Each drive wheel of an indoor robot rises and falls on two vertical rods. This part joins the wheel's fixed axle to them.

Datum: axle line and the rods' plane, which lies 41 mm inboard of the wheel's middle.
- Axle: 16 mm, with flats 14 mm apart at top and bottom. It drops out downward. A cap below clamps it with about 26 kN through four M6 screws, 15 x 28 mm apart.
- Rods: 12 mm, 80 mm apart, running in bought bushes 16 mm across and 20 mm long, two to a rod.
- Springs press down over the rods, 63.5 mm above the axle.
- A roll bar's shoe, 16 mm across and 20 mm long, enters from inboard, 22 mm above the axle. It slides from 5 to 17.4 mm to one side of the axle, the other side on the opposite wheel. Its end reaches 7.5 mm past the rods' plane.
- Loads: 220 N at the wheel, 9 N m about the axle.
- Room: 19 mm outboard of the rods' plane.
- 4,000 a year, one design for both sides.

The wheel pushes up 41 mm outside the rods, so the carrier must not jam. At 70 mm tall it sets the bushes' centres 49 mm apart on each rod. It would stick only above a friction of 49/(2 × 41) = 0.6, far more than an oiled bush has.

It is milled from 6061 aluminium, 34 x 110 mm in plan. Axle slot and bush bores are cut in one set-up, which keeps them square to each other. The slot is 13.5 mm deep for 14 mm over the flats, so the cap bears on the axle and not on the carrier. The flats are 7.7 mm wide, and the clamp resists 26,000 × 7.7/6 = 33 N m before an edge lifts, against 9 N m.

The shoe's track is 16.3 mm high and 56 mm long, centred over the axle, so the same part turned round serves the other wheel. It is 25 mm deep, and its floor keeps the bar centred.

The model, in CadQuery:

```python
"""Wheel carrier.

The origin lies on its underside, in the rods' plane and 6.5 mm below the axle line. The axle runs along X, and -X is inboard.
AXLE_Z, CARRIER_Z and BAR_PIN_Z are heights above the ground.
"""

import math
import cadquery as cq

WHEEL_D = 140
PITCH = {3: 0.5, 4: 0.7, 5: 0.8, 6: 1, 8: 1.25, 10: 1.5}
AXLE_Z = WHEEL_D / 2
AXLE_D = 16
AXLE_FLATS = 14
ROD_Y = 40
CARRIER_W, CARRIER_L, CARRIER_H, CARRIER_CORNER_R = 34, 110, 70, 6
CARRIER_Z = AXLE_Z - AXLE_FLATS / 2 + 0.5
SLOT_W, SLOT_DEPTH = AXLE_D + 0.2, AXLE_FLATS - 0.5
CAP_SCREW = (7.5, 14)
CAP_THREAD = 12
BUSH_D = 16
BAR_PIN_Z = 92
TRACK_L = 56
TRACK_H = 16.3
TRACK_DEPTH = 25


def slope(degrees):
    return math.tan(math.radians(degrees))


def drill_depth(d, thread):
    return thread + 3 * PITCH[d]


def tapped(d, thread):
    """A blind tapped hole that goes up from the origin, with the drill's point."""
    core, depth = (d - PITCH[d]) / 2, drill_depth(d, thread)
    return (
        cq.Workplane("XZ")
        .polyline([
            (0, 0),
            (d / 2 + 0.3, 0),
            (d / 2, 0.3),
            (d / 2, thread),
            (core, thread),
            (core, depth),
            (0, depth + core * slope(31)),
        ])
        .close()
        .revolve(360, (0, 0), (0, 1))
    )


part = (
    cq.Workplane("XY")
    .box(CARRIER_W, CARRIER_L, CARRIER_H, centered=(True, True, False))
    .edges("|Z")
    .fillet(CARRIER_CORNER_R)
    .faces(">Z")
    .workplane(origin=(0, 0, CARRIER_H))
    .pushPoints([(0, -ROD_Y), (0, ROD_Y)])
    .hole(BUSH_D)
    .edges(cq.selectors.RadiusNthSelector(1))
    .chamfer(0.5)
)

axle_slot = cq.Workplane("XY").box(2 * CARRIER_W, SLOT_W, SLOT_DEPTH, centered=(True, True, False))
part = part.cut(axle_slot)

cap_hole = tapped(6, CAP_THREAD).val()
cap_holes = (
    cq.Workplane("XY")
    .rarray(2 * CAP_SCREW[0], 2 * CAP_SCREW[1], 2, 2)
    .eachpoint(lambda loc: cap_hole.moved(loc))
)
part = part.cut(cap_holes)

# The track for the anti-roll bar's shoe; its floor keeps the bar centred
track = (
    cq.Workplane("YZ", origin=(-CARRIER_W / 2, 0, BAR_PIN_Z - CARRIER_Z))
    .slot2D(TRACK_L, TRACK_H)
    .extrude(TRACK_DEPTH)
)
result = part.cut(track)
```
